- Needed: 12,000 a year, six to each polishing-pad conditioner disk.
- Holds one diamond tile on the flat front of a 316L steel disk and seals the gap between them.
- Tile: 6.7 mm square, 0.7 mm thick, with cutting points 0.15 mm high on top. Its back, parallel to the steel, is roughened to Ra 1; the steel is blasted to Ra 1.5.
- The points of all six tiles must share a plane within 0.01 mm, though steel and tile thickness vary by 0.03 mm either way.
- Points no more than 1.3 mm above the steel. They sink up to 0.06 mm into the pad; nothing else may touch it.
- Worst load on one tile: 60 N down and 36 N sideways.
- Service at 20 to 60 °C. Steel grows 16 × 10⁻⁶ per kelvin, diamond 1 × 10⁻⁶.
- Slurry of pH 2 to 11 and peroxide must not creep under the tile.

Heat loads this joint more than the drag does. A toughened epoxy paste with a shear modulus of 500 MPa at most, cured at 40 °C, sees 20 K either way. At the tile's corner, 4.74 mm out, the steel moves 1.4 micrometres. Over a 0.2 mm film that gives 3.6 MPa; a 0.1 mm film would see 7.1. The 36 N adds 36 / 44.9 = 0.8 MPa. Thickness error can thin the film to 0.17 mm; then both together reach 5.0 MPa, the most I count on, so coupons must prove the joint.

The paste is metered on the steel and squeezed out by the tile while a fixture holds all the points against one flat.

What swells out becomes the seal: a bead 0.8 mm proud at the middle of each side, tapering to about 0.1 mm at the corners, still covering the glue line. Its crest, levelled at 0.9 mm, stays 0.15 mm below the points, off the pad.

The model, in build123d:

```python
"""Epoxy bed."""

from build123d import *

SIDE = 6.7
SEGMENT_T = 0.7  # under the tips
GLUE_T = 0.2  # takes up the steel's growth under the diamond
BEAD_R = 1.1  # at the middle of a side
BEAD_W = 0.8  # proud of the side
BEAD_H = GLUE_T + SEGMENT_T  # the film that shields the tips levels its crest at the segment's top edge
BEAD_PAST = 0.25  # beyond the corners

with BuildPart() as bead:
    with BuildSketch():
        Ellipse(BEAD_R, SIDE / 2 + BEAD_PAST)
        split(bisect_by=Plane.YZ)
    revolve(axis=Axis((0, 0, 0), (0, -1, 0)), revolution_arc=180)
with BuildPart() as bed:
    with BuildSketch():
        Rectangle(SIDE, SIDE)
    extrude(amount=GLUE_T)
    with PolarLocations(SIDE / 2 + BEAD_W - BEAD_R, 4):
        add(bead.part)
    split(bisect_by=Plane.XY.offset(BEAD_H), keep=Keep.BOTTOM)
    with BuildSketch(Plane.XY.offset(GLUE_T)):
        Rectangle(SIDE, SIDE)
    extrude(amount=SEGMENT_T, mode=Mode.SUBTRACT)

result = bed.part
```
